- Joins the pelvis of a small walking robot to the floor plate of its trunk, 18 mm above.
- Datum: the middle of the pelvis's flat top; x across, y to the back.
- Pelvis top: x ±35, y ±52, with M5 threads at x ±27, y ±24 and a cable opening of 40 x 44 in the middle.
- Trunk plate: 5 thick, with the same four holes; the screw heads bear on its top. Its cable opening runs over x ±20, y -26 to 22.
- A 6.2 mm leg cable leaves to each side. It is tied to a mount on the pelvis at x ±28, which fills y 3 to 17.5; the cable's top is 9.4 above the pelvis.
- Load: the hip drives pitch the trunk with 60 N m at peak.
- Indoors, with frequent falls. 1,000 a year.

The block has to fill an 18 mm gap, carry 60 N m and let cables out at both sides. I mill it from 6061 in two set-ups; a block this small needs no tooling.

It measures 68 x 62, just inside the pelvis's width. The four M5 screws pass right through it, so they clamp plate, block and pelvis together. Over their 48 mm spacing, 60 N m pulls each of two screws with 625 N, which is light for M5.

A 42 x 52 window leaves the vertical cable way as wide as the plate's opening. Across both sides runs a slot 20 wide and 14 high, open at the bottom. It clears the tie mounts and leaves 4.6 above the cable. The 4 mm of metal over it keeps the top face a closed frame. Each screw hole keeps at least 3.25 mm of wall toward window and slot.

CAD program (build123d, mm):

```python
"""Waist block. z counts from the hips' pitch axis: the brief's datum, on the pelvis's top, is at z = 50."""

import math
from dataclasses import dataclass
from build123d import *

PITCH = {2: 0.4, 3: 0.5, 4: 0.7, 5: 0.8}
CLEARANCE = {2: 2.3, 3: 3.4, 4: 4.5, 5: 5.5}
COUNTERBORE = {2: 4.4, 3: 6.2, 4: 7.6, 5: 9.2}
DRAFT, BORE_DRAFT, SHUT_OFF = 0.8, 0.6, 3  # degrees: on moulded pieces, in their deep bores, and where steel shuts on steel
SLOPE, BORE_SLOPE, SHUT_SLOPE = (math.tan(math.radians(angle)) for angle in (DRAFT, BORE_DRAFT, SHUT_OFF))
INSERT_D = 4
INSERT_LENGTH = 6
X, Y, Z = Vector(1, 0, 0), Vector(0, 1, 0), Vector(0, 0, 1)
CUT = Mode.SUBTRACT


def across(axis, at):
    """The sketch plane across an axis. Its coordinates are X: y, z; Y: x, z; Z: x, y."""
    return {"X": Plane.YZ.offset(at), "Y": Plane.XZ.offset(-at), "Z": Plane.XY.offset(at)}[axis]


def facing(at, out, up=None):
    """A face at a point that looks along out, with its y along up."""
    out = Vector(out)
    up = Vector(up) if up is not None else (Y if abs(out.Z) > 0.9 else Z)
    return Plane(at, x_dir=up.cross(out), z_dir=out)


def grid(us, vs):
    return [(u, v) for u in us for v in vs]


def both(size):
    return -size, size


def outline(*corners):
    """A polygon sketch; a third number rounds that corner."""
    points = [c[:2] for c in corners]
    if sum(a[0] * b[1] - a[1] * b[0] for a, b in zip(points, points[1:] + points[:1])) < 0:
        points.reverse()
    with BuildSketch(mode=Mode.PRIVATE) as shape:
        Polygon(*points, align=None)
        for u, v, radius in (c for c in corners if len(c) > 2):
            fillet(shape.vertices().sort_by_distance((u, v, 0))[0], radius)
    return shape.sketch


def panel(u0, u1, v0, v1, radius=0):
    """A rectangle between two pairs of limits."""
    return outline(*[(u, v, radius) if radius else (u, v) for u, v in ((u0, v0), (u1, v0), (u1, v1), (u0, v1))])


def disc(d, centre=(0, 0)):
    with BuildSketch(mode=Mode.PRIVATE) as shape:
        with Locations(centre):
            Circle(d / 2)
    return shape.sketch


def prism(sketch, axis, start, end, mode=Mode.ADD):
    """Extrudes a sketch along a named axis, or along the normal of a plane."""
    if isinstance(axis, Plane):
        extrude(axis.offset(start) * sketch, amount=end - start, dir=axis.z_dir, mode=mode)
    else:
        extrude(across(axis, start) * sketch, amount=end - start, dir={"X": X, "Y": Y, "Z": Z}[axis], mode=mode)


def turn(profile, plane=Plane.XY, mode=Mode.ADD):
    """Revolves corners (radius, height) about the normal of a plane."""
    revolve(plane * (Plane.XZ * outline(*profile)), axis=Axis(plane.origin, plane.z_dir), mode=mode)


@dataclass(frozen=True)
class Screws:
    """Like screws on one joint face. The face looks toward the heads, which bear grip above it."""
    d: float
    length: float
    grip: float
    face: Plane
    spots: list
    standard: str = "ISO4762"
    in_plastic: bool = False  # liquid thread lock cracks PC-ABS, so these are bought with a nylon patch

    @property
    def code(self):
        return f"{self.standard} M{self.d:g}x{self.length:g}"

    @property
    def name(self):
        kind = {"ISO4762": "Cap screw", "ISO7380": "Button screw"}[self.standard]
        return f"{kind} {self.code.split()[1]}, {'nylon patch' if self.in_plastic else 'thread lock'}"

    @property
    def depth(self):
        return self.length - self.grip + 3 * PITCH[self.d]

    def rounds(self, d, start, end, mode=Mode.ADD):
        prism(Sketch([disc(d, spot).face() for spot in self.spots]), self.face, start, end, mode)

    def cones(self, d, start, end, mode=Mode.ADD):
        """Moulded bosses or wells: d at the start, and wider by the draft toward the end."""
        for spot in self.spots:
            seat = self.face.shift_origin(self.face.from_local_coords((*spot, 0)))
            turn([(0, start), (d / 2, start), (d / 2 + abs(end - start) * SLOPE, end), (0, end)], seat, mode)

    def wells(self, depth):
        """Clearance holes at the bottom of moulded wells."""
        self.clear()
        self.cones(COUNTERBORE[self.d], self.grip, self.grip + depth, CUT)

    def insert_holes(self, depth, mode=CUT):
        """Tapered holes for heat-set inserts, cored down to the wall."""
        self.cones(INSERT_D - (2 * depth - INSERT_LENGTH) * SLOPE, -depth, 0, mode)

    def clear(self, sunk=0.0):
        """Clearance holes, with counterbores sunk so deep."""
        self.rounds(CLEARANCE[self.d], -1, self.grip, CUT)
        if sunk:
            self.rounds(COUNTERBORE[self.d], self.grip, self.grip + sunk, CUT)

    def tap(self, depth=None):
        self.rounds(self.d, -(depth or self.depth), 0.5, CUT)


PELVIS_TOP = 50
WAIST_X, WAIST_Y, BELLY, FLOOR = 34, 31, 68, 73
WAIST_SCREWS = Screws(5, 30, FLOOR - PELVIS_TOP, facing((0, 0, PELVIS_TOP), Z), grid(both(27), both(24)))

with BuildPart() as waist:
    prism(panel(-WAIST_X, WAIST_X, -WAIST_Y, WAIST_Y, 7), "Z", PELVIS_TOP, BELLY)
    prism(panel(-21, 21, -26, 26, 7), "Z", PELVIS_TOP, BELLY, CUT)
    prism(panel(-40, 40, -2, 18), "Z", PELVIS_TOP, BELLY - 4, CUT)  # the leg cables leave here
    WAIST_SCREWS.clear()

result = waist.part
```
